- Fastens a planetary gearbox to a belt housing and lets it slide to tension the belt.
- Datum: the gearbox's axis.
- Gearbox side: pilot 40 diameter, 3 high; four M5 threads on a 52 circle; body 62 across.
- Housing side: four M5 threads on a 74 square, screwed from the gearbox side with 10 mm washers. Movement needed: ±2 along one side of the square.
- A pulley carrier with a 40 mm pilot, 6 long, enters from the housing side and is held by the gearbox's own four screws.
- The bed is 48 below the axis.
- Loads: 25 N m reaction torque, 800 N belt pull, 4° off the movement, 5 N m from the hanging motor.
- For 300 machines a year.

Gearbox and pulley carrier must share one axis, so both pilots enter the same 40 mm bore, one from each side. Together they are 9 long; that sets the plate at 10 thick. The bore has a lead-in at both faces.

Four 5.5 holes on the 52 circle let the gearbox's screws pass through carrier and plate in one go. On the 74 square there are slots with 4 mm between end centres, all along the movement. The reaction torque puts 25 / (4 x 0.052) = 120 N on each of these screws and the belt pull 800 / 4 = 200 N, together at most 320 N. Tightened to 5 N m, an M5 clamps with about 5 / (0.2 x 0.005) = 5000 N; at a friction of 0.15 that holds 750 N.

At 90 square, the 10 mm washers still lie fully on the plate at either end of the slots, and 3 mm stays free above the bed. The corners are cut by 5. It is a flat piece with one accurate bore, milled from 6061-T6 plate.

CAD program (build123d, mm):

```python
"""Gearbox mount. The gearbox stands on z = 0; the slots let it slide along x to tension the belt."""

import math
from build123d import *

CLEAR = {3: 3.4, 4: 4.5, 5: 5.5, 6: 6.6}
LEAD_IN = 0.5
ADJUST = 4
MOUNT_W, MOUNT_T, MOUNT_CORNER, MOUNT_SCREWS = 90, 10, 5, (74, 74)
GEAR_PILOT = 40
GEAR_PCD = 52
UP = (0, 0, 1)
DOWN = (0, 0, -1)
UNDER_Z = (Align.CENTER, Align.CENTER, Align.MAX)


def facing(point, way):
    """A place whose z axis points the given way."""
    return Plane(point, z_dir=way).location


def corners(length, width, middle=(0, 0)):
    return [(middle[0] + a * length / 2, middle[1] + b * width / 2) for a, b in ((-1, -1), (1, -1), (1, 1), (-1, 1))]


def bolt_square(circle):
    return corners(circle / math.sqrt(2), circle / math.sqrt(2))


def drilled(points, way, d, depth):
    """Holes from points on a face that looks the given way."""
    with Locations([facing(p, way) for p in points]):
        Cylinder(d / 2, depth, align=UNDER_Z, mode=Mode.SUBTRACT)


def coned(points, way, outer, inner):
    """90 degree countersinks and lead-ins."""
    with Locations([facing(p, way) for p in points]):
        Cone(inner / 2, outer / 2, (outer - inner) / 2, align=UNDER_Z, mode=Mode.SUBTRACT)


def mirrored(half):
    """A whole outline from its half on the plus side."""
    return half + [(-a, b) for a, b in reversed(half)]


def square(width, corner):
    """A square with cut corners."""
    return mirrored([(width / 2 - corner, -width / 2), (width / 2, corner - width / 2), (width / 2, width / 2 - corner), (width / 2 - corner, width / 2)])


with BuildPart() as part:
    with BuildSketch():
        Polygon(*square(MOUNT_W, MOUNT_CORNER), align=None)
        Circle(GEAR_PILOT / 2, mode=Mode.SUBTRACT)
        with Locations(corners(*MOUNT_SCREWS)):
            SlotCenterToCenter(ADJUST, CLEAR[5], mode=Mode.SUBTRACT)
    extrude(amount=MOUNT_T)
    for z, way in ((0, DOWN), (MOUNT_T, UP)):
        coned([(0, 0, z)], way, GEAR_PILOT + 2 * LEAD_IN, GEAR_PILOT)
    drilled([(x, y, MOUNT_T) for x, y in bolt_square(GEAR_PCD)], UP, CLEAR[5], MOUNT_T)

result = part.part
```
